Cover for the left hip drive, 50 a year, painted.

Datum: joint axis and the drive plate's inner face; Y up the thigh, Z outward, X to the rear.
- Plate: head R50, body 76 wide, round lower end about Y −268. Its rim is at Z 14, with a pocket floor at Z 8 below Y −154. The pocket is 70 wide. Countersunk holes for M3 screws come through the plate at X ±30.5, Y −56, −172 and −272.
- Inside: a reducer housing on the axis, 95 across and up to Z 31, pulleys up to Z 55, an encoder board on the axis up to Z 60 with screw heads up to Z 61.4, and a motor (Y −193 to −257) and driver (Y −64 to −156) that need air.
- Strain gauges in the plate at Y −38 to −51: fix nothing on their joint side.
- M12 panel sockets with 14 hexagon nuts: one at the top, Z 46, facing up; one at the lower end, Z 44, facing 42° rearward of down. Their wires need tying.
- A 44 × 17 keypad on the front edge, Y −80, Z 30.
- A snap-in cap, 52 across, on the axis, for reaching the encoder. Its 2.5 mm peg, 24 above the axis, keeps it from turning.

Stay below Z 70. It gets knocked by crutches.

Fifty left-hand covers a year do not pay for a mould, and sockets, nut traps and tie points would need slides in one. So it is sintered in PA12, sanded and painted.

The shell follows the plate's outline with a 2 mm wall and ends at Z 64, which leaves 2 mm over the encoder board and 0.6 mm over its screws' heads. A 15 mm bevel with rounded edges runs round the top, so crutches glance off.

Six bosses take M3 inserts, with screws coming through the plate. All stand at Y −56 or lower, below the gauges. Four of them drop 6 mm into the plate's pocket and locate the cover.

Each socket sits in a 20 mm boss with a hexagonal trap behind it, so its nut needs no spanner. Three bridges inside hold cable ties. Fourteen slots in each side wall, at 10 mm pitch from Y −109 to −241, let air in along the top 48 mm of the motor's 64 and the lowest 47 mm of the driver's 92. Seven slots, from Y −149 to −211, would reach only 18 mm of the motor and 7 mm of the driver. Both walls have the same row, so the keypad's recess in the front wall and the lower tie bridge on the rear wall leave no room for another slot at either end of it. The keypad lies in a shallow recess, and ledges round the 42 mm opening catch the cap's legs.

CAD program (CadQuery, mm):

```python
"""Left thigh cover. It is drawn from the brief's datum, then turned about that origin to stand aslant in the sintering chamber."""

from math import copysign, cos, radians, sin, sqrt
import cadquery as cq

HEAD_R, BODY_W, BODY_END, NECK_R = 50, 76, -268, 60
PLATE_T = 14
DECK_Z = 8
NECK_SCREWS, COVER_SCREWS = ([(x, y) for y in rows for x in (-30.5, 30.5)] for rows in ((-56,), (-172, -272)))
ENCODER_BOARD = (57, 16)
COVER_TOP, COVER_WALL, COVER_BEVEL, COVER_BLEND = 64, 2, 15, 6
COVER_SLANT = 30  # a cover stands on this slant, corner to corner, in the sintering chamber
COVER_BOSS_D, COVER_BOSS_TOP = 8, 22
INSERT_D = 4
VENT, VENT_Y, VENT_Z, VENT_PITCH, VENTS = (20, 2.5), -175, 32, 10, 14  # the row passes driver and motor, and ends short of the keypad's recess and the lower tie bridge
KEYPAD, KEYPAD_Y, KEYPAD_Z, KEYPAD_RECESS, KEYPAD_SLOT = (44, 17), -80, 30, 0.5, (9, 6)
JOINT_CAP_D = 52
JOINT_CAP_HOLE = 42
JOINT_CAP_SEAT = 0.8
SNAP_DEPTH = 6
CAP_PEG_D = 2.5
CAP_PEG_PLAY = 0.5
CAP_PEG_AT = (0, 24)
TIE_BRIDGE, TIE_TUNNEL, OUTLET_TIES, OUTLET_TIE_Z = (6.5, 4, 3), (3.5, 1.6), (-195, -250), 41
SOCKET_D = 12
SOCKET_AF = 14
SOCKET_BOSS_D = 20
SOCKET_BOSS_H = 4
SOCKET_WALL = 3
HIP_INLET_Z, THIGH_OUTLET_Z, THIGH_OUTLET_ANGLE = 46, 44, 42  # so placed, the cable from the outlet to the knee's drive passes outside that drive's own cover when the knee is bent, at every thigh length

COVER_NEST = (
    cq.Location((0, 0, 0), (0, 0, 1), 45)
    * cq.Location((0, 0, 0), (1, 0, 0), COVER_SLANT)
    * cq.Location(cq.Plane.named("YZ"))
)
COVER_FEET = ((PLATE_T, NECK_SCREWS), (DECK_Z, COVER_SCREWS))


def module_outline(z, inset=0):
    r, half, neck_r = HEAD_R - inset, BODY_W / 2 - inset, NECK_R + inset
    # centre of the neck's arc, and the point where that arc meets the head
    x = half + neck_r
    neck = -sqrt((r + neck_r) ** 2 - x**2)
    head_x, head_y = x * r / (r + neck_r), neck * r / (r + neck_r)
    return (
        cq.Workplane("XY", origin=(0, 0, z))
        .moveTo(head_x, head_y)
        .threePointArc((0, r), (-head_x, head_y))
        .tangentArcPoint((-half, neck), relative=False)
        .lineTo(-half, BODY_END)
        .threePointArc((0, BODY_END - half), (half, BODY_END))
        .lineTo(half, neck)
        .tangentArcPoint((head_x, head_y), relative=False)
        .close()
    )


def socket_places(rear):
    """The outer faces of a cover's socket bosses. rear: the sign of X on the cover's rear edge."""
    angle = radians(rear * THIGH_OUTLET_ANGLE - 90)
    way = cq.Vector(cos(angle), sin(angle), 0)
    return [
        cq.Plane((0, HEAD_R + SOCKET_BOSS_H, HIP_INLET_Z), (1, 0, 0), (0, 1, 0)),
        cq.Plane(
            cq.Vector(0, BODY_END, THIGH_OUTLET_Z) + way * (BODY_W / 2 + SOCKET_BOSS_H),
            (-way.y, way.x, 0),
            way,
        ),
    ]


def tie_places(rear):
    """Inside a thigh cover: on the head's bevel for the inlet's wires, and on the rear wall for the outlet's. X runs along the wires."""
    inward = COVER_BEVEL / 2 + COVER_WALL / sqrt(2)
    bevel = cq.Plane((HEAD_R - inward, 0, COVER_TOP - inward), (0, -1, 0), (-1, 0, -1))
    return [
        bevel,
        *(
            cq.Plane((rear * (BODY_W / 2 - COVER_WALL), y, OUTLET_TIE_Z), (0, -1, 0), (-rear, 0, 0))
            for y in OUTLET_TIES
        ),
    ]


def keypad_place(rear):
    return cq.Plane((-rear * (BODY_W / 2 - KEYPAD_RECESS), KEYPAD_Y, KEYPAD_Z), (0, 1, 0), (-rear, 0, 0))


def cover_body(inset):
    return (
        module_outline(PLATE_T, inset)
        .extrude(COVER_TOP - PLATE_T - inset)
        .faces(">Z")
        .edges()
        .chamfer(COVER_BEVEL - inset * (2 - sqrt(2)))
        .edges()
        .filter(lambda e: e.BoundingBox().zlen < 0.01 and e.Center().z > PLATE_T + 1)
        .fillet(COVER_BLEND - inset)
    )


rear = 1

sockets = socket_places(rear)
cover = cover_body(0)
for place in sockets:
    cover = cover.union(cq.Workplane(place).circle(SOCKET_BOSS_D / 2).extrude(-COVER_BEVEL))
cover = cover.cut(cover_body(COVER_WALL))

# four ledges round the encoder board, for the cap's legs
ledges = (
    cq.Sketch()
    .circle(JOINT_CAP_HOLE / 2 + COVER_WALL)
    .rect(JOINT_CAP_D, ENCODER_BOARD[1] + 3, mode="s")
    .rect(ENCODER_BOARD[1] + 3, JOINT_CAP_D, mode="s")
)
cover = cover.union(
    cq.Workplane("XY", origin=(0, 0, COVER_TOP - SNAP_DEPTH))
    .placeSketch(ledges)
    .extrude(SNAP_DEPTH - COVER_WALL)
)

for place in sockets:
    cover = cover.cut(cq.Workplane(place).circle((SOCKET_D + 0.3) / 2).extrude(-COVER_BEVEL))
for place in sockets:  # traps for the sockets' nuts
    cover = cover.cut(
        cq.Workplane(place)
        .workplane(offset=-SOCKET_WALL)
        .polygon(6, (SOCKET_AF + 0.4) / cos(radians(30)))
        .extrude(-COVER_BEVEL)
    )

for z, points in COVER_FEET:  # four of the bosses drop into the plate's pocket and locate the cover; all six stand on the link's side of the gauges
    feet = cq.Workplane("XY", origin=(0, 0, z)).pushPoints(points)
    ribs = (
        cq.Workplane("XY", origin=(0, 0, PLATE_T))
        .pushPoints([(x + copysign(COVER_BOSS_D / 2, x), y) for x, y in points])
        .rect(5, 4)
        .extrude(COVER_BOSS_TOP - PLATE_T)
    )
    cover = (
        cover.union(feet.circle(COVER_BOSS_D / 2).extrude(COVER_BOSS_TOP - z))
        .union(ribs)
        .cut(
            cq.Workplane("XY", origin=(0, 0, z))
            .pushPoints(points)
            .circle(INSERT_D / 2)
            .extrude(COVER_BOSS_TOP - z)
        )
    )

# bridges for cable ties
for place in tie_places(rear):
    cover = cover.union(
        cq.Workplane(place)
        .workplane(offset=-COVER_WALL / 2)
        .rect(*TIE_BRIDGE[:2])
        .extrude(TIE_BRIDGE[2] + COVER_WALL / 2)
    ).cut(cq.Workplane(place).rect(TIE_TUNNEL[0], TIE_BRIDGE[1]).extrude(TIE_TUNNEL[1]))

cover = cover.cut(
    cq.Workplane("YZ", origin=(0, VENT_Y, VENT_Z))
    .rarray(VENT_PITCH, VENT_PITCH, VENTS, 1)
    .slot2D(*VENT, 90)
    .extrude(BODY_W, both=True)
)

keypad = cq.Workplane(keypad_place(rear))
cover = cover.cut(
    keypad.rect(KEYPAD[0] + 1, KEYPAD[1] + 1).extrude(COVER_WALL).edges("|X").fillet(3.5)
).cut(
    cq.Workplane(keypad_place(rear)).rect(*KEYPAD_SLOT).extrude(-COVER_WALL).edges("|X").fillet(1)
)

cap_face = cq.Workplane("XY", origin=(0, 0, COVER_TOP))
for d, depth in ((JOINT_CAP_HOLE, SNAP_DEPTH + 1), (JOINT_CAP_D + 2, JOINT_CAP_SEAT)):
    cover = cover.cut(cap_face.circle(d / 2).extrude(-depth, combine=False))
cover = cover.cut(
    cq.Workplane("XY", origin=(*CAP_PEG_AT, COVER_TOP))
    .circle((CAP_PEG_D + CAP_PEG_PLAY) / 2)
    .extrude(-2 * COVER_WALL)
)

result = cq.Workplane(obj=cover.val().moved(COVER_NEST))
```
